A drone's rear arm folds down about this block, which sits between two hub plates. Datum: pin axis, x outward, z up, mm.

- Plates at z −6 and 34; M3 screws at x −20, y ±12.5. The lower plate, 2 thick, is notched 34 wide beyond x −13; nothing may hang below it.
- Pin 5; the arm's fork has an 8.3 gap and is 24 wide.
- Spread, the arm rises 6°, its axis 18 above the pin. Its end face, a ring 22 to 30 in diameter, stands 5 inboard of the pin.
- Thrust lifts the arm with 8.6 N m, which the block must stop.
- Folded 75°, the fork's underside, 5.2 from the pin, must meet a stop. The arm weighs 0.4 kg, centred 0.3 m out.
- Latch dowel 3, at x −18, z 42, in a slot 8.6 wide through lever and upper plate.
- Cable bush for a 20 hole, at z 17.
- 20 a year; wet, dusty.

Everything here is set from one pin, so the block is milled from solid 6061-T6 and anodised against the wet.

Thrust turns the arm's end face inward above the pin. The seat is therefore the top of the front face, from z 24.5 to 34, leaning 6° with the arm. About 29 mm of lever brings the force down to 8.6 / 0.029 = 300 N. The lug is 8 mm wide and sees 300 / (7 x 8) = 5 MPa beside the pin.

Below, a toe fills the plate's notch, flush with its underside, and reaches to x −2.5, where the folded fork meets it. Its lever is at most 6.6 mm, so the arm's resting weight makes 0.49 N m / 0.0066 m = 74 N or more. A dropped arm makes far more; it has to be lowered by hand.

Behind the 20 mm cable hole the body is cut back to two 5 mm flanges, which take the screws. An 8 mm post carries the latch dowel.

The part in OpenSCAD (millimetres):

```openscad
// Rear hinge block.

$fn = 96;
eps = 0.01;

M3 = 3;
LEAD_IN = 0.5;
PLATE_T = 2;
HUB_GAP = 40;
LOWER_Z = 449;
DECK_Z = LOWER_Z + PLATE_T;
UPPER_Z = DECK_Z + HUB_GAP;
ROOF_Z = UPPER_Z + PLATE_T;
DIHEDRAL = 6;
PIN_R = 154;
LUG_R = 6;
REAR_FOLD = 75;
PIN_Z = DECK_Z + LUG_R;
PIN_D = 5;
BLOCK_W = 32;
LUG_W = 8;
BLOCK_BACK = -26;
BLOCK_WEB = -14;
BLOCK_FACE = -7.6;
FLANGE_T = 5;
ROOT_FILLET = 3.2;
TOE_HEEL = -7;
TOE_BACK = -11.5;
REAR_BLOCK_SCREWS = [[-20, -12.5], [-20, 12.5]];  // a rear block fits no other place
BLOCK_WIRE_HOLE = 20;
BLOCK_WIRE_Z = 17;
SLEEVE_ROOT = -5;
FORK_DROP = 5.2;
LATCH_R = 136;
LATCH_H = 6;
POST_R = 4;
DOWEL_D = 3;
LATCH_Z = ROOF_Z + LATCH_H;

// The point r along a direction.
function polar(r, angle) = [r * cos(angle), r * sin(angle)];

function unit(v) = v / norm(v);

// The arc of a radius that rounds the corner at point, between the directions back and on.
function corner_arc(point, back, on, radius) =
    let (
        half = acos(back * on) / 2,
        centre = point + unit(back + on) * radius / sin(half),
        start = point + back * radius / tan(half) - centre,
        from = atan2(start.y, start.x),
        turn = sign(cross(on, back)) * (180 - 2 * half),
        steps = ceil($fn * abs(turn) / 360)
    )
    [for (i = [0 : steps]) centre + polar(radius, from + turn * i / steps)];

// A profile through corners [x, y] or [x, y, radius].
module outline(corners) {
    n = len(corners);
    points = [for (c = corners) [c.x, c.y]];
    polygon([
        for (k = [0 : n - 1])
            each len(corners[k]) == 2
                ? [points[k]]
                : corner_arc(points[k],
                             unit(points[(k + n - 1) % n] - points[k]),
                             unit(points[(k + 1) % n] - points[k]),
                             corners[k][2])
    ]);
}

// Where a line from point touches a circle about the origin, passing it on the left.
function tangent(point, radius) =
    polar(radius, atan2(point.y, point.x) - acos(radius / norm(point)));

// An outline from its half at positive x.
function both_sides(half) = concat(half, [
    for (k = [len(half) - 1 : -1 : 0])
        let (c = half[k])
        len(c) == 2 ? [-c.x, c.y] : [-c.x, c.y, c[2]]
]);

// Extrudes an XZ profile to a width centred on y = 0.
module across(width) {
    rotate([90, 0, 0]) linear_extrude(width, center = true) children();
}

// A bore along y through a lug, with a chamfer at each mouth.
module lug_bore(d) {
    rotate([90, 0, 0]) {
        cylinder(d = d, h = LUG_W + 2 * eps, center = true);
        for (s = [0, 1])
            mirror([0, 0, s])
                translate([0, 0, -LUG_W / 2 - eps])
                    cylinder(r1 = d / 2 + LEAD_IN + eps, r2 = d / 2 - LEAD_IN, h = 2 * LEAD_IN + eps);
    }
}

// About the fold pin. The upper part of its face leans with the arm and takes the thrust;
// its toe, flush with the hub's underside, stops the folded fork.
module hinge_block_profile(fold) {
    low = -LUG_R;
    top = HUB_GAP - LUG_R;
    lean = DIHEDRAL;
    seat = SLEEVE_ROOT / cos(lean);
    post_x = LATCH_R - PIN_R;
    post_z = LATCH_Z - PIN_Z;
    folded = fold - DIHEDRAL;
    toe = [for (z = [low - PLATE_T, low]) [(-FORK_DROP - z * cos(folded)) / sin(folded), z]];
    body = [
        [BLOCK_BACK, low],
        [TOE_BACK, low, ROOT_FILLET],
        [TOE_HEEL, low - PLATE_T],
        toe[0],
        toe[1],
        [BLOCK_FACE, low, ROOT_FILLET],
        [BLOCK_FACE, (seat - BLOCK_FACE) / tan(lean)],
        [seat - top * tan(lean), top],
        [BLOCK_BACK, top],
        [BLOCK_BACK, top - FLANGE_T],
        [BLOCK_WEB, top - FLANGE_T, 3.5],
        [BLOCK_WEB, low + FLANGE_T, 3.5],
        [BLOCK_BACK, low + FLANGE_T]
    ];
    touch = tangent([-toe[0].x, toe[0].y], LUG_R);
    lug = [
        [BLOCK_FACE - 1, low],
        toe[0],
        [-touch.x, touch.y],
        [0, LUG_R],
        [BLOCK_FACE, LUG_R, ROOT_FILLET],
        [BLOCK_FACE, LUG_R + 4],
        [BLOCK_FACE - 1, LUG_R + 4]
    ];
    post = both_sides([
        [POST_R + 3.5, top - 1],
        [POST_R + 3.5, top],
        [POST_R, top, ROOT_FILLET],
        [POST_R, post_z]
    ]);

    difference() {
        union() {
            across(BLOCK_W) outline(body);
            across(LUG_W) {
                outline(lug);
                circle(LUG_R);
                translate([post_x, 0]) outline(post);
                translate([post_x, post_z]) circle(POST_R);
            }
        }
        lug_bore(PIN_D);
        translate([post_x, 0, post_z]) lug_bore(DOWEL_D);
    }
}

fold = REAR_FOLD;
screws = REAR_BLOCK_SCREWS;

difference() {
    hinge_block_profile(fold);
    translate([BLOCK_WEB - 4, 0, BLOCK_WIRE_Z])
        rotate([0, 90, 0]) cylinder(d = BLOCK_WIRE_HOLE, h = 13);
    for (p = screws)
        translate([p.x, p.y, -LUG_R - eps]) cylinder(d = M3, h = HUB_GAP + 2 * eps);
}
```
